- Job: the body of an electric servo cylinder. It guides the piston, stops it from turning, and ties both end plates together.
- Datum: lower end face.
- Piston: 83 mm long, on guide strips Ø39.92; travel 160 mm, with a 5 mm rubber buffer at each end.
- Two opposite plastic keys on the piston, 5.9 mm wide, reach 21.8 mm from the axis. They pass on 6.8 N m.
- End plates, one at each end: 52 mm square, spigot Ø39.95 × 10 mm, four M5 screws on a 38 mm square reaching up to 13.5 mm in. An O-ring seals on the face between radii 22.4 and 23.6 mm.
- A breather plug, M10 × 1 with Ø17 head, sits 19 mm from the lower end, a quarter turn from the keys. Grease goes in there.
- Load: 3.8 kN along the axis, either way.
- Indoors, room dust. 360 a year.

Bore, keyways and screw holes all run the full length, so the section suits extrusion in 6063-T6. A year's need is about 100 m, enough for one simple die.

The length adds up from its contents: 83 piston + 160 travel + 10 buffers + 20 spigots = 273 mm. The outside is 51 mm square, just inside the end plates.

The bore is honed to 40 mm after extruding, because it guides the strips and centres both spigots. The keyways stay as extruded. They are 6.2 mm wide and reach 22.4 mm from the axis, so the keys stand 0.6 mm clear of the rough floors. Their corners, 22.6 mm from the axis, stay inside the O-ring's contact line at 23 mm. The wall behind them is 2.6 mm.

The corner holes come out of the die at 4.2 mm, ready to tap M5, 16 mm deep at each end. Two faces carry a pair of grooves, 5 × 3 mm, and the plug's head fits between them. The other two have a shallow panel.

The part in FreeCAD (millimetres):

```python
"""Barrel. Its bore is finished after extruding: it guides the piston and centres both end plates."""

import math
import FreeCAD as App
import Part
from FreeCAD import Vector

TAP_DRILL = {4: 3.3, 5: 4.2, 6: 5.0, 10: 8.5}
TIE_X, TIE_M = 19, 5  # tie screws on the 38 square of ISO 15552, 40 bore
BARREL_W, BARREL_R, BARREL_L = 51, 7, 273
BORE = 40
TIE_TAP = 16
GROOVE_X, GROOVE_W, GROOVE_DEPTH = 11.5, 5, 3  # sensor grooves in two faces
PANEL_W, PANEL_DEPTH = 30, 0.5  # in the other two
KEYWAY_W, KEYWAY_TO = 6.2, 22.4  # two, opposite each other, packed with grease
PORT_Z = 19
PORT_M = 10


def four(x, y):
    return [(x, y), (-x, y), (-x, -y), (x, -y)]


def bar(width, depth, x=0, y=0, radius=0):
    """A bar as long as the barrel, centred on x, y, with its long edges rounded."""
    shape = Part.makeBox(width, depth, BARREL_L, Vector(x - width / 2, y - depth / 2, 0))
    if radius:
        long_edges = [e for e in shape.Edges if math.isclose(e.CenterOfMass.z, BARREL_L / 2)]
        shape = shape.makeFillet(radius, long_edges)
    return shape


barrel = bar(BARREL_W, BARREL_W, radius=BARREL_R)
for x, y in four(GROOVE_X, BARREL_W / 2):
    barrel = barrel.cut(bar(GROOVE_W, 2 * GROOVE_DEPTH, x, y, 1))

groove_edges = [
    e for e in barrel.Edges
    if math.isclose(e.CenterOfMass.z, BARREL_L / 2, abs_tol=1e-4)
    and math.isclose(abs(e.CenterOfMass.y), BARREL_W / 2, abs_tol=1e-4)
    and abs(e.CenterOfMass.x) < GROOVE_X + GROOVE_W
]
barrel = barrel.makeFillet(0.6, groove_edges)

for x in (BARREL_W / 2, -BARREL_W / 2):
    barrel = barrel.cut(bar(2 * PANEL_DEPTH, PANEL_W, x))
barrel = barrel.cut(Part.makeCylinder(BORE / 2, BARREL_L))
barrel = barrel.cut(bar(2 * KEYWAY_TO, KEYWAY_W))

for x, y in four(TIE_X, TIE_X):
    barrel = barrel.cut(Part.makeCylinder(TAP_DRILL[TIE_M] / 2, BARREL_L, Vector(x, y, 0)))
    for z in (0, BARREL_L - TIE_TAP):
        barrel = barrel.cut(Part.makeCylinder(TIE_M / 2, TIE_TAP, Vector(x, y, z)))

barrel = barrel.cut(Part.makeCylinder(PORT_M / 2, BARREL_W, Vector(0, 0, PORT_Z), Vector(0, -1, 0)))

result = barrel.removeSplitter()
Part.show(result)
```
